Cable bundles run down inside the electronics rack of a vacuum coater. They need something to be tied to halfway, so that their weight doesn't hang on the plugs.
- The part spans the rack between two level 40 x 40 mm steel tubes whose facing sides are 486 mm apart. The flat of each side is 34 mm high. In one of the part's two places in the rack, the runners that carry a rack unit lie along these sides and leave only the top 15 mm of the flat free.
- Up to three bundles hang in front of it, each at most 19 mm thick and weighing up to 10 N.
- Bundles must be able to come down anywhere across the middle 360 mm, in steps of 20 mm or less.
- They are held by ordinary cable ties up to 5 mm wide, which must not slide sideways.
- Dry indoor air; the frame around it is welded and painted.
- Make 40 a year.

Ties slide along a plain bar, so this one is a flat strip with a row of slots. It is laser-cut from 3 mm S235 and welded between the two tubes, then painted with the frame.

- The strip is 486 mm long and 14 mm high. It stands on edge, its top level with the top of the tubes' flat. There it clears the runners by 1 mm, and this is its stiff way up under hanging weight.
- Twenty slots follow at 20 mm pitch. A tie goes in through one slot and out through the next, round the 12 mm bridge between them, and can't wander.
- Each slot is 8 mm wide and 6 mm high, so a 5 mm tie passes. That leaves 4 mm of steel above and below.
- Even with all three bundles at the middle, the section through a slot has a modulus of 90 mm³ and sees 30 x 486 / 4 / 90 = 40 MPa.

CAD program (CadQuery, mm):

```python
"""Lacing bar. Across the rack; the bundles that hang from the units are tied to it.

Drawn lying flat; in the rack it stands on edge, with Y upright.
"""

import cadquery as cq

TUBE = 40
RACK_W = 566
BAY_W = RACK_W - 2 * TUBE
LACING_W = 14
LACING_T = 3
LACING_PITCH = 20

slots = (
    cq.Workplane("XY")
    .rarray(LACING_PITCH, 1, 20, 1)
    .rect(8, 6)
    .extrude(LACING_T)
    .edges("|Z")
    .fillet(1)
)

bar = (
    cq.Workplane("XY")
    .box(BAY_W, LACING_W, LACING_T, centered=(True, True, False))
    .cut(slots)
)

result = bar
```
